This cover closes the right side of a benchtop instrument's lower bay, between a 12 mm base plate and a 4 mm deck. Measured from the instrument's centreline, the front face of its back panel and the underside of the base, the base has screw holes 136 mm out and 302 mm ahead, and 144 mm out and 105 mm ahead; the deck's underside is 236 mm up, with a hole 150 mm out and 105 mm ahead; the front panel's end reaches back to 366 mm ahead, its outer face 144 mm out at the foot and about 151 mm at 200 mm up. A skirt hangs outside the cover from above, its lower edge 187 mm up at the front and 199 mm at the rear; outer faces bear detergent and 70% ethanol, tooling must cost far less than a steel injection mould, and 200 are wanted yearly.

The panel is 373 mm long, 226 mm high and gently bowed, and only 200 a year are needed. A low-pressure mould for polyurethane suits that number; a steel injection mould doesn't. The casting is painted, and its wall is 4 mm.

Three lugs inside hold it. Two stand on the base and take screws from below. The third rises 10 mm above the panel's top edge to meet the deck and takes a screw from above. All three are hidden, and they tie the long wall at foot and top. Each has a 2.8 mm hole, 12 mm deep, for a tapping screw.

The front end laps 10 mm over the front panel with a gap of 0.5 mm, so the joint needs no exact edge. The top edge ends 27 to 39 mm above the skirt's lower edge, so liquid that runs down the skirt drips off outside the panel. The rear end stops 3 mm short of the back panel.

CAD program (build123d, mm):

```python
"""Right panel.

x runs out from the centreline, y to the rear and z up.
The back panel's front face is at y = 240, the underside of the base at z = 18.
"""

from functools import cache
from build123d import *

UP = (0, 0, 1)
DOWN = (0, 0, -1)
STAND = (Align.CENTER, Align.CENTER, Align.MIN)
CUT, KEEP = Mode.SUBTRACT, Mode.INTERSECT
FAR = 500
PILOT = 2.8


def level(points, z):
    return [(x, y, z) for x, y in points]


def span(size, middle=0):
    return middle - size / 2, middle + size / 2


def outward(x, land):
    """From just inside a screw to beyond the cover on its side."""
    return (x - land, 200) if x > 0 else (-200, x + land)


WALL = 4
SEAM = 53
REAR = 242
LOWER = ((18, 141.5, -212.5, 17, 159, 163, REAR), (244, 147, -218, 17, 170, 174, REAR))
SIDE_SEAM = -136
SIDE_LUGS = [(136, -62), (144, 135)]
SIDE_TOP_LUG = (150, 135)
BASE, DECK = (18, 30), (254, 258)
LUG_Z = (BASE[1], BASE[1] + 14)


def places(points, way=UP):
    return [Plane(p, z_dir=way).location for p in points]


def bosses(points, way, d, length, mode=Mode.ADD):
    with Locations(*places(points, way)):
        Cylinder(d / 2, length, align=STAND, mode=mode)


def holes(points, way, d, depth):
    bosses(points, way, d, depth, CUT)


def slab(xs, ys, zs, r=0, mode=Mode.ADD):
    with BuildSketch(Plane.XY.offset(zs[0])) as plan:
        with Locations((sum(xs) / 2, sum(ys) / 2)):
            Rectangle(abs(xs[1] - xs[0]), abs(ys[1] - ys[0]))
        if r:
            fillet(plan.vertices(), r)
    extrude(plan.sketch, zs[1] - zs[0], mode=mode)


def outline(row, inset=0):
    """The barrel-shaped plan of a cover."""
    z, x0, y0, bow, x1, x2, y2 = row
    x0, y0, x1, x2, y2 = x0 - inset, y0 + inset, x1 - inset, x2 - inset, y2 - inset
    with BuildSketch(Plane.XY.offset(z)) as plan:
        with BuildLine():
            ThreePointArc((-x0, y0), (0, y0 - bow), (x0, y0)) if bow else Line((-x0, y0), (x0, y0))
            ThreePointArc((x0, y0), (x1, SEAM), (x2, y2))
            Line((x2, y2), (-x2, y2))
            ThreePointArc((-x2, y2), (-x1, SEAM), (-x0, y0))
        make_face()
    return plan.sketch.face()


@cache
def hull(rows, inset=0):
    with BuildPart() as body:
        loft([outline(row, inset) for row in rows], ruled=True)
    return body.part


@cache
def make_right_panel():
    with BuildPart() as panel:
        add(hull(LOWER))
        with BuildPart(mode=CUT):
            add(hull(LOWER, WALL))
            for x, y in SIDE_LUGS:
                slab(outward(x, 7), span(16, y), LUG_Z, mode=CUT)
        slab((100, FAR), (SIDE_SEAM, FAR), (0, FAR), mode=KEEP)
        slab((100, 200), (REAR - WALL - 1, FAR), (0, FAR), mode=CUT)
        x, y = SIDE_TOP_LUG
        slab((x - 7, 170), span(16, y), (DECK[0] - 18, DECK[0]))
        holes(level(SIDE_LUGS, BASE[1]), UP, PILOT, 12)
        holes([(x, y, DECK[0])], DOWN, PILOT, 12)
    return panel.part


result = make_right_panel()
```
